- Two air channels cross in an end cap behind a flat plate. This part keeps their air apart and in, with one at 1.0 MPa and the other vented.
- Datum: middle of the cap, x across, y up from the base.
- Channel 1, 3.4 wide, runs through (25.5, 28.5), (19.6, 21.5) and (-10, 21.5).
- Channel 2, 3.4 wide, runs through (-25.5, 28.5), (-19.6, 21.5), (-19.6, 10.5) and (10, 10.5).
- A groove 7.6 wide at its mouth and 7.3 at its floor follows both channels, with a short link between them at x = 0. The plate closes it at a depth of 1.6.
- Greasy air, 0 to 60 °C.
- Yearly need: 6,000.

The sealing lines follow bent channels, so cut cord or O-rings won't do. I mould the shape in NBR, which suits greasy air at these temperatures.

A web 1.8 mm wide runs round each channel, making the loops 7.0 wide and leaving 0.15 to 0.3 mm on each side of the groove for the rubber to spread. Free height is 2 mm against 1.6 in the groove, a 20% squeeze.

A 1.8 mm tie at x = 0 joins the loops, so there is one piece to place and neither loop can be forgotten.

The edges are rounded by 0.7. The mould parts at half height, where flash can't reach the sealing faces.

CAD program (CadQuery, mm):

```python
"""Passage seal."""

import math

import cadquery as cq

BORE_Y = 15
BORE_Z = 16
PORT_Y, PORT_Z = 25.5, 28.5  # end ports
GASKET_T = 2
GASKET_WEB = 1.8
CHANNEL_W = 3.4
BEAD_R = 0.7
BLEND_R = 1
CROSS_RISE, CROSS_END = 5.5, 10  # the two cross channels, above and below the bores' axes


def toward_bore(side, height):
    """The point at that height on the line from a port through the middle of its bore."""
    return side * (BORE_Y + (PORT_Y - BORE_Y) * (height - BORE_Z) / (PORT_Z - BORE_Z)), height


CROSS_HIGH, CROSS_LOW = BORE_Z + CROSS_RISE, BORE_Z - CROSS_RISE
CROSS_BEND = toward_bore(1, CROSS_HIGH)[0]
CROSSINGS = [[(PORT_Y, PORT_Z), (CROSS_BEND, CROSS_HIGH), (-CROSS_END, CROSS_HIGH)],
             [(-PORT_Y, PORT_Z), (-CROSS_BEND, CROSS_HIGH), (-CROSS_BEND, CROSS_LOW), (CROSS_END, CROSS_LOW)]]


def channels(ways, width):
    """Strips of one width with round ends, along each list of points."""
    strips = cq.Workplane("XY")
    for way in ways:
        for a, b in zip(way, way[1:]):
            angle = math.degrees(math.atan2(b[1] - a[1], b[0] - a[0]))
            strips = (
                strips.moveTo((a[0] + b[0]) / 2, (a[1] + b[1]) / 2)
                .slot2D(math.dist(a, b) + width, width, angle)
                .extrude(GASKET_T)
            )
    return strips


def blended(body, width, radius=BLEND_R):
    """The cross channels' body with its inside corners rounded."""
    points = [point for way in CROSSINGS for point in way]

    def inside_corner(edge):
        # the round ends and outer bends run at half the width from a point, inside corners lie farther out
        center = edge.Center()
        return all(math.dist((center.x, center.y), point) > width / 2 + 0.01 for point in points)

    return body.edges("|Z").filter(inside_corner).fillet(radius)


def crossing_outline(width, radius=BLEND_R):
    """A band along each cross channel, and the tie between the two."""
    tie = channels([[(0, CROSS_LOW), (0, CROSS_HIGH)]], width - CHANNEL_W - GASKET_WEB)
    return blended(channels(CROSSINGS, width).union(tie), width, radius)


seal = (
    crossing_outline(CHANNEL_W + 2 * GASKET_WEB)
    .cut(blended(channels(CROSSINGS, CHANNEL_W), CHANNEL_W))
    .faces("|Z")
    .edges()
    .fillet(BEAD_R)
)

result = seal
```
